On the shaft of a servo motor, this gear drives the swing of a robot. The shaft is 19 mm thick and 35 mm long from the motor's face, with a 6 mm key from 8 to 32 mm. The mating gear has 75 teeth of module 1.5 and 20 degrees, lies 23.6 to 37.6 mm from that face, and has its axis 78.75 mm from the shaft. The motor is mounted with this gear already on it, through a 52 mm hole in a plate that fills the first 19.6 mm. It runs in grease at up to 3,000 rpm in both directions, with 2.4 N m continuous and 7.2 N m at the peak. 300 a year.

The centre distance fixes the tooth count: 2 x 78.75 / 1.5 - 75 = 30. The tip diameter is then 48 mm, and the gear passes the 52 mm hole with the motor.

At the peak the teeth carry 7.2 / 0.0225 = 320 N, some 40 MPa at the root over 14 mm of width. Strength is no problem, but wear at 3,000 rpm is. So I turn and hob it in 16MnCr5, case-harden it, and grind the bore afterwards to bring it back true.

The teeth are 17 mm wide and overlap the mating gear by 2 and 1 mm, so a small error in height costs no contact. A hub of 38 mm reaches 13 mm back toward the motor. Without it only 10 mm of the key would drive; with it, 23 mm do. An M5 set screw in the hub presses on the key and holds the gear lengthwise. Between keyway and tooth root 8 mm of steel remain.

CAD program (build123d, mm):

```python
"""Swing pinion. z = 0 is the end of the teeth toward the motor, 21.6 from the motor's face; +Z points away from the motor."""

import math
from build123d import *

def both(a, about=0):
    return (about - a, about + a)


KEYS = {8: (3, 5.2), 14: (5, 9), 19: (6, 12), 20: (6, 12.5)}  # DIN 6885: shaft -> key width, key top from the axis
LEAD_IN = 0.5
MODULE = 1.5
PINION_TEETH = 30
BACKLASH = 0.12
PINION_HUB = 13
PINION_W = 17
SERVO_SHAFT = 19
SUB = Mode.SUBTRACT
IN = (Align.CENTER, Align.CENTER, Align.MAX)


def spots(points, side, level):
    """Places on the face that looks toward side ("+Z", "-Y", ...) at that level; points give the other two coordinates."""
    k = "XYZ".index(side[1])
    normal = [(1 if side[0] == "+" else -1) * (i == k) for i in range(3)]
    return [Location(Plane((*p[:k], level, *p[k:]), z_dir=normal)) for p in points]


def block(x, y, z, mode=Mode.ADD):
    with Locations((sum(x) / 2, sum(y) / 2, sum(z) / 2)):
        Box(abs(x[1] - x[0]), abs(y[1] - y[0]), abs(z[1] - z[0]), mode=mode)


def holes(d, at, depth):
    with Locations(*at):
        Cylinder(d / 2, depth, align=IN, mode=SUB)


def seat(d, at, depth):
    """A bore with its lead-in."""
    holes(d, at, depth)
    with Locations(*at):
        Cone(d / 2, d / 2 + LEAD_IN, LEAD_IN, align=IN, mode=SUB)


def turned(profile, mode=Mode.ADD):
    """Revolves (diameter, z) about Z."""
    with BuildSketch(Plane.XZ) as sketch:
        Polygon(*[(d / 2, z) for d, z in profile], align=None)
    revolve(sketch.sketch, Axis.Z, mode=mode)


def chamfered(*corners):
    """A turned profile from (diameter, z) and (diameter, z, chamfer)."""
    profile = []
    for k, (d, z, *size) in enumerate(corners):
        if not size:
            profile.append((d, z))
            continue
        for other in (corners[k - 1], corners[(k + 1) % len(corners)]):
            way = Vector((other[0] - d) / 2, other[1] - z).normalized() * size[0]
            profile.append((round(d + 2 * way.X, 3), round(z + way.Y, 3)))
    return profile


def keyway(shaft, z):
    width, top = KEYS[shaft]
    block((0, top + 0.3), both(width / 2), z, SUB)


def gear_teeth(teeth, z):
    """A spur gear of 20 degrees, with a tooth on +X."""
    pitch, angle = MODULE * teeth / 2, math.radians(20)
    base, root, tip = pitch * math.cos(angle), pitch - 1.25 * MODULE, pitch + MODULE
    roll = lambda r: math.tan(math.acos(min(base / r, 1))) - math.acos(min(base / r, 1))
    half = lambda r: (math.pi * MODULE - BACKLASH) / (4 * pitch) + roll(pitch) - roll(r)
    point = lambda r, k, side: (r * math.cos(2 * math.pi * k / teeth + side * half(r)), r * math.sin(2 * math.pi * k / teeth + side * half(r)))
    radii = (root, (root + tip) / 2, tip)
    with BuildLine() as tooth:
        ThreePointArc(*[point(r, 0, -1) for r in radii])
        Line(point(tip, 0, -1), point(tip, 0, 1))
        ThreePointArc(*[point(r, 0, 1) for r in radii[::-1]])
        Line(point(root, 0, 1), point(root, 1, -1))
    with BuildSketch(Plane.XY.offset(z[0])) as sketch:
        make_face([edge.rotate(Axis.Z, 360 * k / teeth) for k in range(teeth) for edge in tooth.edges()])
    extrude(sketch.sketch, z[1] - z[0], dir=(0, 0, 1))


PINION_BLANK = chamfered((SERVO_SHAFT, -PINION_HUB, LEAD_IN), (38, -PINION_HUB, LEAD_IN), (38, 0), (MODULE * (PINION_TEETH + 2), 0), (MODULE * (PINION_TEETH + 2), PINION_W), (SERVO_SHAFT, PINION_W, LEAD_IN))
PINION_TAP = (5, spots([(0, -PINION_HUB / 2)], "+X", 19), 9)

with BuildPart() as pinion:
    gear_teeth(PINION_TEETH, (0, PINION_W))
    turned(PINION_BLANK[:5] + [(SERVO_SHAFT, 0)])
    seat(SERVO_SHAFT, spots([(0, 0)], "+Z", PINION_W), PINION_W)
    keyway(SERVO_SHAFT, (-PINION_HUB, PINION_W))
    holes(*PINION_TAP)

result = pinion.part
```
